A cam-guided lever in a pneumatic clamp runs on four small ball bearings, two on each of its axles. Please design that axle. The lever is 9.8 mm thick and has a 5 mm reamed hole. On each side of it come a 1 mm washer and a bearing 5 × 13 × 4 mm. Everything has to stay on the axle without a press, so that the fitter can change a bearing at the line with hand tools. Whatever holds the bearings must be less than 13 mm across, because it travels at the mouth of the bearing's slot and can dip into it. The two bearings together carry up to 280 N across the axle. It runs dry and indoors, one cycle a minute, and we use 120 a year.

The stack is 9.8 + 2 × 1 + 2 × 4 = 19.8 mm. I add 0.2 mm of end play, so the bearings aren't squeezed, and put a groove for a DIN 6799 retaining clip just outside each end of the 20 mm. The clip for a 4 mm groove is 9 mm across, so it fits the slot, and it comes off with pliers.

The axle is 4.97 mm in diameter, to slide through lever, washers and bearings by hand. Overall it is 23.9 mm long, with 1.2 mm left outside each groove and 0.3 mm chamfers to lead it in.

It is turned from 42CrMo4 and blackened. Each bearing's 140 N acts about 3 mm outside the lever's face, which makes some 35 MPa of bending. The grooves lie outside the bearings, where there is no bending.

The model, in CadQuery:

```python
"""Roller axle."""

import cadquery as cq

WASHER = (5.3, 10, 1)  # ISO 7089 M5: bore, outside, thickness
LEAD_IN = 0.3
E_CLIP = {3.2: (7, 0.6), 4: (9, 0.7)}  # DIN 6799 by groove: outside, thickness
CLIP_PLAY = 0.05
ROLLER_BORE = 5
ROLLER_W = 4
FINGER_T = 9.8
AXLE_PLAY = 0.03
END_PLAY = 0.2
PIN_END = 1.2

ROLLER_GAP = FINGER_T + 2 * WASHER[2]
AXLE_GRIP = ROLLER_GAP + 2 * ROLLER_W + END_PLAY
d = ROLLER_BORE - AXLE_PLAY
grip = AXLE_GRIP
groove = 4

width = E_CLIP[groove][1] + CLIP_PLAY
pin = (
    cq.Workplane("XY")
    .cylinder(grip + 2 * (width + PIN_END), d / 2)
    .faces("|Z")
    .edges()
    .chamfer(LEAD_IN)
)
for z in (grip / 2, -grip / 2 - width):
    ring = cq.Workplane("XY").workplane(offset=z).circle(d).circle(groove / 2).extrude(width)
    pin = pin.cut(ring)

result = pin
```
